Tightened first by fingers and then by spanner, this piece squeezes a sealing ring and a gripping ring round a 6.35 mm tube that passes through it. The datum is the fitting body's mouth. Toward the port, the body has a 1/2-20 UNF male thread from 0.7 to 9.2 mm, then two opposite springy pawls, 17 mm across, whose near edge is at 11.45 mm. Toward the tube, the rings are 10.6 mm in diameter and end 11.3 mm out, with a back that slopes 10°. From first touch, 2¼ turns must push that back 2.86 mm toward the port with about 380 N, and the pawls must then click and resist loosening. Stay inside a 28 mm circle and within 21.8 mm of the mouth on the tube side. Surroundings reach 200 °C with acid fumes. The run is 20,000 a year.

Fumes and 200 °C point to PFA, and the yearly run to injection moulding. The nut is moulded along its axis on a threaded spindle that unscrews, so its bores step down from the rim: thread, 10.8 mm pocket, 6.6 mm tube hole.

The end wall is about 5 mm thick and slopes 10° like the ring it pushes. The pocket leaves the rings 0.1 mm a side.

Twelve saw teeth, 1 mm high, stand on the rim. After 2¼ turns they reach 0.2 mm past the pawls' edge. Each tooth advances 1.27 / 12 = 0.11 mm, so two clicks are expected. The long ramp leads when tightening and the steep back resists undoing.

Twelve ribs, 19.5 mm across, serve the fingers, and a 15.8 mm hexagon takes a 16 mm spanner. Both are drafted 0.6° toward the back so that the nut leaves its cavity.

The model, in CadQuery:

```python
"""Nut, with its rim at z = 0, the teeth below and the tube side up.

At first touch the body's mouth is at z = 7.8. FRONT_Z, BACK_Z and NUT_Z count from the body's port end.
"""

from math import cos, radians, tan
import cadquery as cq


def slope(angle):
    return tan(radians(angle))


TUBE_D = 6.35
UNF_D = 12.7
UNF_PITCH = 1.27
DRAFT = 0.6
PIPE_L = 13
HEX_T = 6.5
NECK_L = 5.5
UNF_L = 8.5
NOSE_L = 0.7
PAWL_GAP = 2.2
PAWL_THICK = 1.05
MOUTH_D = 9.2
CONE_ANGLE = 11  # steeper than the ferrule, so that its tip closes first
SHOULDER_Z = PIPE_L + HEX_T
PAWL_Z = SHOULDER_Z + PAWL_GAP
UNF_Z = SHOULDER_Z + NECK_L
BODY_L = UNF_Z + UNF_L + NOSE_L
FERRULE_D, EDGE_R = 10.6, 0.3
SLIDE_D = TUBE_D + 0.1
FRONT_L = 12.5
FRONT_TIP_D = 7.3
BACK_L = 5.2
BACK_TIP_D = 6.9
BACK_NOSE_D = 8.2
BACK_SLOPE = 10
RECESS_D, RECESS_L, CAM_ANGLE = BACK_NOSE_D + 0.1, 0.8, 45
NUT_L, BARREL_L, BARREL_D = 24.1, 16.6, 18
NUT_AF, NUT_CORNER_R, NUT_EDGE_R = 15.8, 3.5, 0.7
RIBS, RIB_D, RIB_W, RIB_R = 12, 19.5, 2.2, 0.25
TEETH, TOOTH_H, TOOTH_RAMP, TOOTH_LAND, TOOTH_BACK = 12, 1, 1.6, 0.3, 0.2
TOOTH_IN_D, TOOTH_TIP_D, TOOTH_OUT_D, TOOTH_PHASE = 14.8, 16, 17.6, 12
NUT_THREAD_L, NUT_CHAMFER = 12.2, 0.4
POCKET_D, HOLE_D = FERRULE_D + 0.2, TUBE_D + 0.25
TURNS = 2.25  # one by the fingers and 1 1/4 by spanner, until the pawls have clicked twice
CLICK = 0.2  # how far the teeth then reach past the pawls; further clicks, 0.1 each, take up creep
PULL_UP = TURNS * UNF_PITCH
FRONT_Z = BODY_L - (MOUTH_D - FRONT_TIP_D) / 2 / slope(CONE_ANGLE)
BACK_Z = FRONT_Z + FRONT_L - RECESS_L - (RECESS_D - BACK_TIP_D) / 2 / slope(CAM_ANGLE)
NUT_Z = PAWL_Z + PAWL_THICK + TOOTH_H + PULL_UP - CLICK
WALL_Z = BACK_Z + BACK_L - NUT_Z


def back_drop(d):
    """How far the back ferrule's sloping back, and the nut's end wall, fall from the bore to diameter d."""
    return (d - SLIDE_D) / 2 * slope(BACK_SLOPE)


def half(*rows):
    """Half section of a round piece, from rows of (diameter, z)."""
    return [(d / 2, z) for d, z in rows]


step_z = NUT_THREAD_L + (UNF_D - POCKET_D) / 2
pocket_entry_d = POCKET_D + 2 * (WALL_Z - step_z) * slope(DRAFT)
hole_entry_d = HOLE_D + 2 * (NUT_L - WALL_Z) * slope(DRAFT)
# The ramp leads when tightening; the steep back resists loosening
tooth = (
    cq.Workplane("YZ", origin=(UNF_D / 2, 0, 0))
    .polyline([(-TOOTH_RAMP, 0), (0, -TOOTH_H), (TOOTH_LAND, -TOOTH_H), (TOOTH_LAND + TOOTH_BACK, 0)])
    .close()
    .extrude((TOOTH_OUT_D - UNF_D) / 2)
)

# Barrel with finger ribs
barrel = cq.Solid.makeCone(BARREL_D / 2, BARREL_D / 2 - BARREL_L * slope(DRAFT), BARREL_L)
rib = (
    cq.Workplane("XY")
    .moveTo(RIB_D * 3 / 8, 0)
    .rect(RIB_D / 4, RIB_W)
    .extrude(BARREL_L, taper=DRAFT)
)
ribs = cq.Workplane("XY").polarArray(0, 0, 360, RIBS).eachpoint(lambda loc: rib.val().moved(loc))
nut = (
    cq.Workplane(obj=barrel)
    .union(ribs)
    .edges(cq.selectors.BoxSelector((-RIB_D, -RIB_D, 1), (RIB_D, RIB_D, BARREL_L - 1)))
    .fillet(RIB_R)
)

# Spanner hexagon
hexagon = (
    cq.Workplane("XY", origin=(0, 0, BARREL_L))
    .polygon(6, NUT_AF / cos(radians(30)))
    .extrude(NUT_L - BARREL_L, taper=DRAFT)
)
nut = (
    nut.union(hexagon)
    .edges(cq.selectors.BoxSelector((-RIB_D, -RIB_D, BARREL_L + 1), (RIB_D, RIB_D, NUT_L - 1)))
    .fillet(NUT_CORNER_R)
    .faces(">Z")
    .edges()
    .fillet(NUT_EDGE_R)
)

# Rim teeth
teeth = (
    cq.Workplane("XY")
    .polarArray(0, TOOTH_PHASE, 360, TEETH)
    .eachpoint(lambda loc: tooth.val().moved(loc))
)
nut = nut.union(teeth)

# The teeth's inner slope, lead-in and thread; behind them ferrule pocket, end wall and tube hole
section = (
    cq.Sketch()
    .polygon(half((0, -TOOTH_H), (TOOTH_TIP_D, -TOOTH_H), (TOOTH_IN_D, 0),
                  (UNF_D + 2 * NUT_CHAMFER, 0), (UNF_D, NUT_CHAMFER), (UNF_D, NUT_THREAD_L),
                  (pocket_entry_d, step_z), (POCKET_D, WALL_Z - back_drop(POCKET_D)),
                  (hole_entry_d, WALL_Z - back_drop(hole_entry_d)), (HOLE_D, NUT_L - NUT_CHAMFER),
                  (HOLE_D + 2 * NUT_CHAMFER, NUT_L), (0, NUT_L), (0, -TOOTH_H)))
    .vertices(cq.selectors.NearestToPointSelector((POCKET_D / 2, WALL_Z, 0)))
    .fillet(EDGE_R)
)
room = cq.Workplane("XZ").placeSketch(section).revolve(360, (0, 0, 0), (0, 1, 0))

result = nut.cut(room)
```
